- Takes the whole thrust of an electric cylinder from its motor end to the joint below.
- Datum: cylinder axis and this part's outer face.
- On the axis: an M27 x 1.5 stud with a 35 mm collar outside and a thin nut, 13.5 high, inside.
- Four 14 mm tubes, with M8 screws through them, come from the motor's mounting at (±51, ±22).
- The motor's end lies 32 mm in from the datum face.
- Three finished cables of 10, 8 and 6 mm leave at y = -52, x = 14, -14 and 0, held in rubber.
- Around it: a hexagonal cover, 151.6 across flats inside, with a face toward -y.
- Push and pull up to 5.4 kN, reversing all day.
- Quantity: 600 a year.

The part is a short beam: the stud loads its middle and the tubes hold it 51 mm to either side. The moment is 5,400 / 2 × 51 = 138 N m. The weakest section runs through the stud's hole and the cable notch, where 80 mm of width is left. At 12 mm thick that gives 72 MPa, well under the 240 or so at which 6061-T6 yields; its life under the reversing load is still to be tested.

A flat plate needs only laser cutting, drilling and an M27 thread, so nothing is milled. The hexagon, 138 across flats, follows the cover and leaves nearly 7 mm to it.

The notch is 52 wide and 31 deep, with 10 mm corner radii. It is open at the edge, so the cables slide in sideways with their rubber clamp and their plugs need not pass a hole. The tube screws have 9 mm holes. The plate is powder coated.

CAD program (build123d, mm):

```python
"""Tail plate."""

import math
from build123d import *

def polar(angle, r, t=0, z=0):
    return Vector(r, t, z).rotate(Axis.Z, angle)


STUD_THREAD = 27
TAIL_T = 12
TAIL_R = 69
PILLARS = [(x * 51, y * 22) for x in (-1, 1) for y in (-1, 1)]
CABLE_NOTCH = (52, 62)


def cos(degrees):
    return math.cos(math.radians(degrees))


def outline(points, plane=Plane.XY, radius=0):
    area = sum(a[0] * b[1] - a[1] * b[0] for a, b in zip(points, [*points[1:], points[0]]))
    with BuildSketch(plane) as sketch:
        Polygon(*(points if area > 0 else points[::-1]), align=None)
        if radius:
            fillet(sketch.vertices(), radius)
    return sketch.sketch


def hexagon(r):
    """Corners of a hexagon whose faces lie at r from its centre."""
    return [tuple(polar(60 * k, r / cos(30)))[:2] for k in range(6)]


with BuildPart() as plate:
    extrude(outline(hexagon(TAIL_R)), amount=TAIL_T)
    Hole(STUD_THREAD / 2)  # tapped M27 x 1.5
    with Locations(*PILLARS):
        Hole(4.5)
    with BuildSketch():
        with Locations((0, -TAIL_R)):
            RectangleRounded(*CABLE_NOTCH, 10)
    extrude(amount=TAIL_T, mode=Mode.SUBTRACT)

result = plate.part
```
